- Drives the lead screw of a tilt actuator from a gearmotor beside it.
- Motor: 22 N m at 52 rpm, on an axis 72 from the screw's. Its pinion will be cut to match this wheel.
- The screw needs at least 48 N m and 19 rpm.
- Lengths are from the screw bearing's inner ring, outward. The screw's seat is 20 in diameter and 35 long, with a 6 x 6 x 28 key centred at 18. An M16 nut beyond it clamps everything against the bearing.
- Room: radius 54 about the screw, from 8 up to 61; below 8, only a bore of 42. Screw heads on a 56 circle, 10 across, stand up to 14.
- Greased, enclosed; short runs in both directions.
- One per tracker: 300 a year.

Torque and speed leave a ratio between 2.2 and 2.7. With module 1.5, a 72 mm centre distance holds 96 teeth. I split them 68 to 28: the screw gets 53 N m at 21 rpm. The wheel is 105 over its tips and stays 1.5 inside the room's radius of 54.

The tooth force is 53.4 / 0.051 = 1050 N, which a 16 mm face carries at about 100 MPa. The steel is 42CrMo4, hobbed, then nitrided for wear.

A hub, 34 across and 20 long, stands between bearing and teeth. It passes inside the ring of screw heads and lifts the teeth 6 clear of them. Hub and teeth together are 36 long, 1 more than the seat, so the nut clamps the gear and not the shaft's shoulder. The keyway is broached through the whole length, and the bore is ground to 20.

The part in build123d (millimetres):

```python
"""Screw gear. z = 0 is the teeth's outer face, under the nut; the hub's end at z = 36 lies on the bearing's inner ring."""

from math import acos, cos, degrees, pi, radians, tan
from build123d import *

NECK_FILLET = 0.8  # at the shoulders of hardened pieces
GEAR_KEY = (6, 28, 3.5, 2.9)
KEYWAY_PLAY = 0.06
KEYWAY_R = 0.5
GEAR_MODULE = 1.5
GEAR_TEETH = 68
GEAR_FACE = 16
GEAR_HUB = 20
GEAR_BACKLASH = 0.06
GEAR_HUB_D = 34
SCREW_BEARING = (20, 42, 15, 15, 12)  # ISO 355 32004 X
ON = (Align.CENTER, Align.CENTER, Align.MIN)


def tooth_flanks(module, teeth, backlash, pressure, beyond=0):
    """Points on the two involute flanks of the tooth on +x, from the root to that far beyond the tip."""
    pitch_r = module * teeth / 2
    base_r, root_r, tip_r = pitch_r * cos(radians(pressure)), pitch_r - 1.25 * module, pitch_r + module + beyond

    def involute(r):
        angle = acos(min(base_r / r, 1))
        return tan(angle) - angle

    radii = [root_r + (tip_r - root_r) * k / 5 for k in range(6)]
    half = (pi * module / 2 - backlash) / (2 * pitch_r) + involute(pitch_r)
    return [[Vector(r, 0).rotate(Axis.Z, side * degrees(half - involute(r))) for r in radii] for side in (-1, 1)]


def gear_outline(module, teeth, backlash, pressure=20):
    """Involute teeth, the first one on +x."""
    up, down = tooth_flanks(module, teeth, backlash, pressure)
    with BuildLine() as tooth:
        Spline(*up)
        RadiusArc(up[-1], down[-1], -up[-1].length)
        Spline(*down[::-1])
        RadiusArc(down[0], up[0].rotate(Axis.Z, 360 / teeth), -up[0].length)
    with BuildSketch() as outline:
        add(Face(Wire([edge.rotate(Axis.Z, 360 * k / teeth) for k in range(teeth) for edge in tooth.edges()])))
    return outline.sketch


def keyway_outline(key, bore, corner=KEYWAY_R):
    with BuildSketch() as outline:
        RectangleRounded(bore / 2 + key[3], key[0] + KEYWAY_PLAY, corner, align=(Align.MIN, Align.CENTER))
    return outline.sketch


def keyway(key, bore, z, length, corner=KEYWAY_R):
    extrude(Pos(0, 0, z) * keyway_outline(key, bore, corner), length, mode=Mode.SUBTRACT)


def spur_gear(teeth, turn, hub_d, hub, bore, key):
    extrude(Rot(0, 0, turn) * gear_outline(GEAR_MODULE, teeth, GEAR_BACKLASH), GEAR_FACE)
    Cylinder(hub_d / 2, GEAR_FACE + hub, align=ON)
    fillet(edges().filter_by(lambda e: e.length > 3 * hub_d).sort_by(Axis.Z)[0], NECK_FILLET)
    Hole(bore / 2)
    keyway(key, bore, 0, GEAR_FACE + hub)


with BuildPart() as p:
    spur_gear(GEAR_TEETH, 0, GEAR_HUB_D, GEAR_HUB, SCREW_BEARING[0], GEAR_KEY)

result = p.part
```
